On an X-ray tube's port, a ring must hold the collimator so that it turns by hand 180° each way, clicks every 90° and cannot fall off. Heights are from the port's face, which has a 44 mm beam opening and four M6 threads on a 92 mm circle. The collimator's spigot is 74 mm in diameter, with a groove 6.1 mm wide and 3 mm deep at 13 mm, and four small dimples at 5.5 mm. Its flat underside lies at 23 mm and has a long arc groove for a 5.5 mm stop ball, on a 47 mm radius, 6 mm wide and 2.3 mm deep, and 347° long between the centres of its round ends. Collimator and filters weigh 8 kg and may hang in any direction. Expect hospital use and 120 pieces yearly.

The spigot needs a round, true bore, so the ring is turned from 6061-T6 tube: 116 mm outside, 74.1 mm inside and 22 mm high, which leaves 1 mm under the collimator. Four counterbored holes take the port's M6 screws below the surface.

Four radial M6 threads at 13 mm height hold set screws whose tips stand in the spigot's groove. They carry the collimator and, tightened a little, give it friction. They are 30 mm long and stand 6 mm out of the ring, where each takes a thin lock nut; without it the turning could work them loose and drop the collimator. They sit 15° from the port screws, which leaves over 3 mm of metal between the holes. A radial M8 thread at 5.5 mm takes a ball plunger for the clicks.

A fixed pin would stop the turn short of a full circle by its own width. Instead a loose ball lies between the collimator's arc and a short slot in this ring, 6 mm wide and 2.3 mm deep. The ball shifts 5 mm each way in the slot, and that makes up the missing angle.

The part in CadQuery (millimetres):

```python
"""Coupling ring."""

import math
import cadquery as cq

CLEAR = {3: 3.4, 4: 4.5, 5: 5.5, 6: 6.6, 8: 9, 10: 11, 12: 13.5}
CAP_HEAD = {3: 5.5, 4: 7, 5: 8.5, 6: 10, 8: 13, 16: 24}
PORT_U = 82
PORT_PCD = 92
COUPLING_D, COUPLING_H, SPIGOT_D, GROOVE_U = 116, 22, 74, 13
KEEPER_ANGLES = (60, 120, 240, 300)
CLICK_U = 5.5
RACE_R, RACE_W, RACE_DEPTH, RACE_RUN, RACE_BALL = 47, 6, 2.3, 5, 5.5  # a ball between a short slot and a long arc ends a full turn
COLLIMATOR_U = (105, 243)


def radial_hole(d, z, depth, angle=0):
    """A drill reaching inward from the rim at that height and angle."""
    return (
        cq.Workplane("YZ", origin=(COUPLING_D / 2 - depth, 0, z))
        .circle(d / 2)
        .extrude(depth)
        .rotate((0, 0, 0), (0, 0, 1), angle)
    )


RACE_PLAY = (RACE_W - math.sqrt(RACE_BALL ** 2 - (COLLIMATOR_U[0] - PORT_U - COUPLING_H) ** 2)) / 2  # the ball runs this far past the middle of a rounded end
RACE_X = -math.sqrt(RACE_R ** 2 - RACE_RUN ** 2)

ring = (
    cq.Workplane("XY")
    .circle(COUPLING_D / 2)
    .circle(SPIGOT_D / 2 + 0.05)
    .extrude(COUPLING_H)
    .faces("<Z").edges().chamfer(0.5)
    .faces(">Z").edges(cq.selectors.RadiusNthSelector(1)).chamfer(0.5)
    .faces(">Z").edges(cq.selectors.RadiusNthSelector(0)).chamfer(1)
)
ring = (
    ring.faces(">Z")
    .workplane(origin=(0, 0, COUPLING_H))
    .polarArray(PORT_PCD / 2, 45, 360, 4)
    .cboreHole(CLEAR[6], CAP_HEAD[6] + 1, 7)
)
for a in KEEPER_ANGLES:
    ring = ring.cut(radial_hole(6, GROOVE_U, 25, a))
ring = ring.cut(radial_hole(8, CLICK_U, 25))  # for the ball plunger

race = (
    cq.Workplane("XY", origin=(RACE_X, 0, COUPLING_H))
    .slot2D(2 * (RACE_RUN - RACE_PLAY) + RACE_W, RACE_W, 90)
    .extrude(-RACE_DEPTH)
)

result = ring.cut(race)
```
